Each end of a robot's cast arm link has a round pocket full of reducer screws that has to be closed off, yet opened again for service. The pocket is 90 mm wide and ends in a recess 106 mm in diameter and 2 mm deep; from the pocket's axis, four M3 threads lie in the recess floor on a 97 mm circle at 45°, and no screw head comes within 11 mm below that floor. Expect dry indoor air, a hand pressing with 100 N, and 600 pieces a year for both ends.

A flat disc does all of this, so it is laser cut from 2 mm aluminium sheet and powder coated to match the arm. Its thickness equals the recess depth, which brings the face level with the casting apart from the coating.

The diameter is 105.4 mm. That leaves 0.3 mm all round for the coating on both parts. Four 3.4 mm holes take the M3 screws, with 2.5 mm of metal left to the rim.

Under 100 N at the centre, a disc resting on the 90 mm pocket's edge sinks 0.0505 × 100 × 45² / 51,300 = 0.2 mm. The screw heads are 11 mm away. One disc serves both ends of the link, because the recesses are equal.

CAD program (FreeCAD, mm):

```python
"""Shoulder cap."""

import math

import FreeCAD as App
import Part
from FreeCAD import Vector


def circle(pcd, count, start=0, centre=(0, 0)):
    """Evenly spaced places on a bolt circle."""
    turns = [math.radians(start + 360 * k / count) for k in range(count)]
    return [(centre[0] + pcd / 2 * math.cos(a), centre[1] + pcd / 2 * math.sin(a)) for a in turns]


CLEAR = {3: 3.4, 4: 4.5, 5: 5.5, 6: 6.6, 8: 9, 10: 11, 12: 13.5}
CAP_D, CAP_T, CAP_HOLES = 106, 2, circle(97, 4, 45)


def rod(d, z0, z1, at=(0, 0)):
    return Part.makeCylinder(d / 2, z1 - z0, Vector(at[0], at[1], z0))


def make_arm_cap():
    cap = rod(CAP_D - 0.6, 0, CAP_T)
    return cap.cut([rod(CLEAR[3], -1, CAP_T + 1, at) for at in CAP_HOLES])


result = make_arm_cap()
Part.show(result)
```
